We need the pot of a brake's electromagnet, 2,000 a year. Its pole faces are zero, and rearward is positive.

- Coil: a ring 29.2 to 43.8 mm in diameter, 11.5 mm long, potted in; its two leads of 1.2 mm leave rearward at 194°.
- Armature: 58 mm across with a 17 mm bore, 0.15 mm ahead of the poles. Pull needs 0.54 mWb.
- Six springs, 5 mm across and 10.95 mm long when fitted, push the armature away. They stand on a 51 mm circle at 0°, 60° and so on.
- Three M3 screws from the front, at 90°, 210° and 330° on that circle, enter by 5.8 mm.
- Rear shield: its face is at 16 mm, with a 32 mm bearing seat to centre on; the bearing starts at 19 mm. Three M3 screws at 30°, 150° and 270°, also on a 51 mm circle, enter by 6.2 mm.
- Shaft: 15.8 mm. Housing bore: 62 mm.

It must conduct flux and is round, so it is turned from soft free-cutting steel and zinc plated.

The outside is 58 mm like the armature, and the 17 mm bore clears the shaft by 0.6 mm. A groove from 29 to 44 mm, 12 mm deep, takes the coil. The inner pole is then 433 mm², or 0.54e-3 / 433e-6 = 1.25 T. The 4 mm of floor behind the groove carries 0.54e-3 / (π × 0.032 × 0.004) = 1.34 T just outside the pilot.

The springs stand in the outer pole, in pockets 5.4 mm wide and 10.8 mm deep. With the 0.15 mm gap that gives their fitted 10.95 mm. The M3 threads lie between them, 8.5 mm deep.

At the back a pilot of 31.98 mm, 1.5 mm long, centres the pot in the bearing's seat and stays 1.5 mm off the bearing. A slot 3 mm wide leads the wires out.

CAD program (build123d, mm):

```python
"""Brake body. The pot magnet. Its pole faces are at z = 0, and its pilot enters the rear bearing's seat, to 1.5 mm from the bearing."""

from math import cos, radians, sin
from build123d import *

EDGE = 0.3
SNUG = 0.02
M3_CORE = 2.5
TAP_SPARE = 1.2
BRAKE_D = 58
BRAKE_BORE = 17
BRAKE_CIRCLE = 51
BRAKE_BODY_L = 16
BRAKE_PILOT = 1.5
POLE_D, COIL_D, COIL_DEPTH = 29, 44, 12
SPRINGS = 6
POCKET_D = 5.4
POCKET_DEPTH = 10.8
SPACER_ANGLE, MOUNT_ANGLE, BRAKE_TAP = 90, 30, 8.5
LEAD_SLOT_ANGLE, LEAD_SLOT_W, LEAD_SLOT_DEPTH, LEAD_SLOT_R = 194, 3, 5, 20
REAR_OD = 32
UP = (Align.CENTER, Align.CENTER, Align.MIN)


def polar(radius, angle):
    return radius * cos(radians(angle)), radius * sin(radians(angle))


def ring_of(diameter, count, first):
    """Points spaced evenly round a circle."""
    return [polar(diameter / 2, first + 360 * k / count) for k in range(count)]


SPACERS, MOUNTS = ring_of(BRAKE_CIRCLE, 3, SPACER_ANGLE), ring_of(BRAKE_CIRCLE, 3, MOUNT_ANGLE)
POCKETS = ring_of(BRAKE_CIRCLE, SPRINGS, 0)


def half_section(outline):
    """The face to revolve about z, from its corners as (diameter, z) or (diameter, z, radius)."""
    with BuildSketch(Plane.XZ) as section:
        Polygon(*[(d / 2, z) for d, z, *_ in outline], align=None)
        for d, z, radius in [corner for corner in outline if len(corner) == 3]:
            fillet(section.vertices().sort_by_distance((d / 2, z))[0], radius)
    return section.sketch


def drilled(size, depth):
    """The corners of a blind hole that opens at z = 0, with its drill's point."""
    return [(0, 0), (size, 0), (size, -depth), (0, -depth - 0.3 * size)]


def tapped(size, core, depth):
    return [(0, 0), (size, 0), (size, -depth), (core, -depth), *drilled(core, depth + TAP_SPARE)[2:]]


def hole_shape(outline):
    """A turned body, to be taken out of a piece at each of its places."""
    with BuildPart() as shape:
        revolve(half_section(outline), Axis.Z)
    return shape.part


BRAKE_OUTSIDE = [(BRAKE_D - 2 * EDGE, 0), (BRAKE_D, EDGE), (BRAKE_D, BRAKE_BODY_L - EDGE), (BRAKE_D - 2 * EDGE, BRAKE_BODY_L), (REAR_OD - SNUG, BRAKE_BODY_L),
                 (REAR_OD - SNUG, BRAKE_BODY_L + BRAKE_PILOT - EDGE), (REAR_OD - SNUG - 2 * EDGE, BRAKE_BODY_L + BRAKE_PILOT)]

with BuildPart() as body:
    revolve(half_section([(BRAKE_BORE, 0), (POLE_D, 0), (POLE_D, COIL_DEPTH), (COIL_D, COIL_DEPTH), (COIL_D, 0), *BRAKE_OUTSIDE,
                          (BRAKE_BORE, BRAKE_BODY_L + BRAKE_PILOT)]), Axis.Z)
    with Locations(*POCKETS):
        Cylinder(POCKET_D / 2, POCKET_DEPTH, align=UP, mode=Mode.SUBTRACT)
    with Locations(*[Location(p, (180, 0, 0)) for p in SPACERS], *[Location((x, y, BRAKE_BODY_L)) for x, y in MOUNTS]):
        add(hole_shape(tapped(3, M3_CORE, BRAKE_TAP)), mode=Mode.SUBTRACT)
    with BuildSketch(Plane.XY.offset(BRAKE_BODY_L - LEAD_SLOT_DEPTH)):  # way out for the coil's leads
        with PolarLocations(LEAD_SLOT_R + BRAKE_D / 4, 1, LEAD_SLOT_ANGLE):
            SlotCenterToCenter(BRAKE_D / 2, LEAD_SLOT_W)
    extrude(amount=LEAD_SLOT_DEPTH + BRAKE_PILOT, mode=Mode.SUBTRACT)

result = body.part
```
